In a three-phase static transfer switch, this part carries one phase from the utility terminal back to a link on the thyristor module. Distances run back from the front panel's face, heights up from a steel deck, in mm.

- Current: 300 A continuously in 40 °C air, and 10 kA for one half cycle.
- Terminal: a copper tongue 40 wide, with its underside at height 55, ends 44 back. Two M6 bolts, 34 back and 22.4 apart, hold it. They are fitted last, with a tool from above only.
- Post: head at height 50, one M6 screw, 93 back.
- Current transformer: window 40.5 × 10.5, centred at height 52.5, from 115 to 145 back. It is closed, so it must slip on over an end.
- Link: top face at height 50, with 40 of its width for this joint, from 240 to 320 back, with M12 bolts at 260 and 300.
- Quantity: 3,000 a year.

The tongue's seat lies 5 mm above the post and the link. A flat bar 5 mm thick fills that step without a bend, and a straight bar lets the closed transformer slip on. At 40 mm wide it has 0.25 mm on each side in the window.

I use copper. The smallest section that carries the full current is at the 6.6 mm post hole: (40 − 6.6) × 5 = 167 mm², so 300 / 167 = 1.8 A/mm². It bears 10 kA for (143 × 167 / 10,000)² = 5.7 s, far beyond a half cycle. The loss is about 300² × 0.0175 × 0.296 / 200 = 2.3 W.

The bar runs from 24 to 320 mm, so it lies under the last 20 mm of the tongue and over the full length of the link. Its two front holes are 8.7 mm, for pressed-in M6 nuts, because the bolts are driven from above only. The lap holes are 13.5 mm.

A flat outline needs no press tool at 3,000 a year. It is laser cut from plate, tumbled to take off burrs, and tinned so that the joints do not oxidise.

The model, in build123d:

```python
"""Grid bar. Straight, so that the current transformer slips over it.

y runs back from the front panel's face; z = 0 is the bar's underside, 50 above the deck.
"""

from build123d import *

UP = (0, 0, 1)
HANGING = (Align.CENTER, Align.CENTER, Align.MAX)
CLEAR = {2.5: 2.9, 3: 3.4, 4: 4.5, 5: 5.5, 6: 6.6, 8: 8.4, 10: 11, 12: 13.5}
CLINCH = {3: (4.2, 6.3, 1.5), 4: (5.4, 7.9, 2), 5: (6.4, 8.7, 2), 6: (8.7, 11, 4), 8: (10.5, 12.7, 5.5)}  # hole, body, height
T = 1.5  # default depth of a hole; each hole in this bar is given its own
POLE_PITCH = 22.4
POLE_X = (-POLE_PITCH / 2, POLE_PITCH / 2)
TONGUE_BOLT_Y = 34
BAR_W, BAR_T, BAR_START, BAR_CORNER = 40, 5, 24, 3
END_L = 15
MODULE_PITCH = 50
MODULE_Y = 255
GRID_BAR_END = MODULE_Y + MODULE_PITCH + END_L
LAP_Y = (GRID_BAR_END - 60, GRID_BAR_END - 20)  # bar end 40: holes 13.5, 20 from the end and 40 on
GRID_POST_Y = 93


def at(x=0, y=0, z=0, way=UP):
    """A place whose z axis points along way."""
    return Location(Plane((x, y, z), x_dir=(0, 1, 0) if way[0] else (1, 0, 0), z_dir=way))


def patch(plane, u0, u1, v0, v1, radius=0):
    """A rectangle between two pairs of edges."""
    with BuildSketch(plane) as sketch:
        with Locations(((u0 + u1) / 2, (v0 + v1) / 2)):
            Rectangle(abs(u1 - u0), abs(v1 - v0))
        if radius:
            fillet(sketch.vertices(), radius)
    return sketch.sketch


def pierce(places, d, depth=T):
    """Holes from the face at each place into the metal."""
    with Locations(*places):
        Cylinder(d / 2, depth, align=HANGING, mode=Mode.SUBTRACT)


with BuildPart() as bar:
    extrude(patch(Plane.XY, -BAR_W / 2, BAR_W / 2, BAR_START, GRID_BAR_END, BAR_CORNER), BAR_T)
    pierce([at(x, TONGUE_BOLT_Y, BAR_T) for x in POLE_X], CLINCH[6][0], BAR_T)
    pierce([at(0, GRID_POST_Y, BAR_T)], CLEAR[6], BAR_T)
    pierce([at(0, y, BAR_T) for y in LAP_Y], CLEAR[12], BAR_T)

result = bar.part
```
